- Carries a battery's full current, up to 29.9 A, from an end cell to an upright circuit board.
- Datum: cell axis on the cell's end face; x up, z away from the cell.
- Cell: 18.4 mm across. The joint is made around the axis; a plus button is 6.6 mm across.
- Board: 1 mm thick, parallel to the end face, near side at z = 2.8. It has a plated slot 7.6 mm wide, from x = 4.2 to 5.2.
- The board is pushed on after the tab is joined to the cell, then soldered from its far side.
- Enclosed, with rotor vibration.
- Quantity: two per battery, 300 a year.

An L of 0.2 mm copper makes both joints: its flat leg is welded to the cell and its flag passes through the board. Thin strip welds readily and bends tightly, with a 0.2 mm inside radius.

The flag's inner face is at x = 4.2, on the slot's edge. It reaches z = 5.5, so 1.7 mm stands beyond the board for solder. A width of 7 mm leaves 0.3 mm each side in the slot and covers the plus button. The ends have 1.5 mm corner radii, which help the board slide on.

From the axis to the board's far side is about 8 mm. That gives 0.0172 x 0.008 / 1.4 = 0.1 mΩ, or 0.09 W at full current. The tab is laser-cut and bent once.

The part in CadQuery (millimetres):

```python
"""Cell tab. Welded to an end cell; its flag is soldered into the protection board."""

import cadquery as cq

STRIP_T, STRIP_W, STRIP_LAND, STRIP_R = 0.2, 7, 4, 0.2  # copper strip, 0.09 W at full current; it reaches STRIP_LAND past the cell's axis
TAB_RISE, TAB_FLAG = 4.4, 5.5  # the flag's outer face in x, and its end in z: it is bent away from the cell, through the protection board

BEND = STRIP_R + STRIP_T  # outer radius of the bend

tab = (
    cq.Workplane("XZ")
    .moveTo(-STRIP_LAND, 0)
    .lineTo(TAB_RISE - BEND, 0)
    .tangentArcPoint((TAB_RISE, BEND), relative=False)
    .lineTo(TAB_RISE, TAB_FLAG)
    .lineTo(TAB_RISE - STRIP_T, TAB_FLAG)
    .lineTo(TAB_RISE - STRIP_T, BEND)
    .tangentArcPoint((TAB_RISE - BEND, STRIP_T), relative=False)
    .lineTo(-STRIP_LAND, STRIP_T)
    .close()
    .extrude(STRIP_W / 2, both=True)
    .edges("(|Z and <X) or (|X and >Z)")
    .fillet(1.5)
)

result = tab
```
